A floating ship model pitches and heels about two axes that cross in one point, and this piece carries both. That point is the datum: x across the ship, y aft, z up.

Fork ears stand with inner faces at x = ±32; pedestals have theirs at y = -142 and y = 87. On each of the four sides a 20 mm pivot pin, held by an M8 screw, must sit rigidly on its axis. Two 15 mm rubber buffers above, faces at z = 39 and centres at y = ±47, must stop pitch at 20°. A heel quadrant, 12 mm thick, stands at z = 18 over y = -134, with M5 threads in its foot at x = ±18.

With both drives at their peaks, up to 1.6 kN pushes sideways on the front pin, or 1.9 kN on the rear one, and 2.9 kN pushes fore or aft on each pin in the fork's ears, 11.5 mm outside the block. Keep it light. Splashes. Two a year.

Both axes must cross truly, so all four pin seats are bored in one block of 6061 aluminium, milled and painted black.

The block is 60 x 225 x 36 mm, which leaves 2 mm to the ears and pedestals. Its top face at z = 18 carries the quadrant and meets the buffers at 20°. Each end has a 20 mm seat, 12 mm deep, with an M8 thread behind it, so the pin's fit takes the side load and the screw only clamps. In the fork's ears, 2.9 kN at 17 mm from the middle of 10 mm of fit presses the mouth of the seat with about 160 MPa, without counting the clamping; 6061-T6 yields at about 270 MPa. Two 5.5 mm holes let the quadrant's screws through from below.

Three 32 mm holes save weight. They leave solid metal from about 48 to 70 mm on the front side, where the buffer lands. Beside the hole at y = -32, each wall is 14 x 36 mm, and 1.6 kN x 0.12 m over 46 mm gives 8 MPa.

The model, in build123d:

```python
"""Gimbal cross."""

from build123d import *

PITCH = {3: 0.5, 4: 0.7, 5: 0.8, 6: 1, 8: 1.25, 10: 1.5, 12: 1.75}
TAP_DRILL = {3: 2.5, 4: 3.3, 5: 4.2, 6: 5, 8: 6.8, 10: 8.5, 12: 10.2}
CLEAR = {3: 3.4, 4: 4.5, 5: 5.5, 6: 6.6, 8: 9, 10: 11, 12: 13.5}
LEAD_IN = 0.5
CROSS_W, CROSS_H, CROSS_FRONT, CROSS_BACK = 60, 36, -140, 85
CROSS_HOLE_D, CROSS_HOLE_Y = 32, (-86, -32, 32)
PIVOT_D = 20
PIVOT_SEAT = 12
QUADRANT_SCREW_X = (-18, 18)
QUADRANT_T = 12
UP = (0, 0, 1)
RIGHT = (1, 0, 0)
LEFT = (-1, 0, 0)
BACK = (0, 1, 0)
FRONT = (0, -1, 0)
HANGING = (Align.CENTER, Align.CENTER, Align.MAX)


def facing(point, way):
    """A place whose z axis points that way."""
    return Location(Plane(point, x_dir=BACK if way[0] else RIGHT, z_dir=way))


def level(points, z, way=UP):
    return [facing((x, y, z), way) for x, y in points]


def drilled(d, depth):
    Cylinder(d / 2, depth, align=HANGING, mode=Mode.SUBTRACT)


def tapped(d, depth):
    drilled(d, depth)
    drilled(TAP_DRILL[d], depth + 3 * PITCH[d])


def seat(d, depth):
    drilled(d, depth)
    Cone(d / 2, d / 2 + LEAD_IN, LEAD_IN, align=HANGING, mode=Mode.SUBTRACT)


def slab(xs, ys, zs, mode=Mode.ADD):
    with Locations((min(xs), min(ys), min(zs))):
        Box(*(abs(b - a) for a, b in (xs, ys, zs)), align=Align.MIN, mode=mode)


CROSS_ENDS = [((-CROSS_W / 2, 0, 0), LEFT), ((CROSS_W / 2, 0, 0), RIGHT), ((0, CROSS_FRONT, 0), FRONT), ((0, CROSS_BACK, 0), BACK)]

with BuildPart() as cross:
    slab((-CROSS_W / 2, CROSS_W / 2), (CROSS_FRONT, CROSS_BACK), (-CROSS_H / 2, CROSS_H / 2))
    with Locations(*[(0, y) for y in CROSS_HOLE_Y]):
        Hole(CROSS_HOLE_D / 2)
    with Locations(*[facing(*end) for end in CROSS_ENDS]):
        tapped(8, 27)
        seat(PIVOT_D, PIVOT_SEAT)
    with Locations(facing(*CROSS_ENDS[0])):
        drilled(8, CROSS_W)
    with Locations(*level([(x, CROSS_FRONT + QUADRANT_T / 2) for x in QUADRANT_SCREW_X], CROSS_H / 2)):
        drilled(CLEAR[5], CROSS_H)

result = cross.part
```
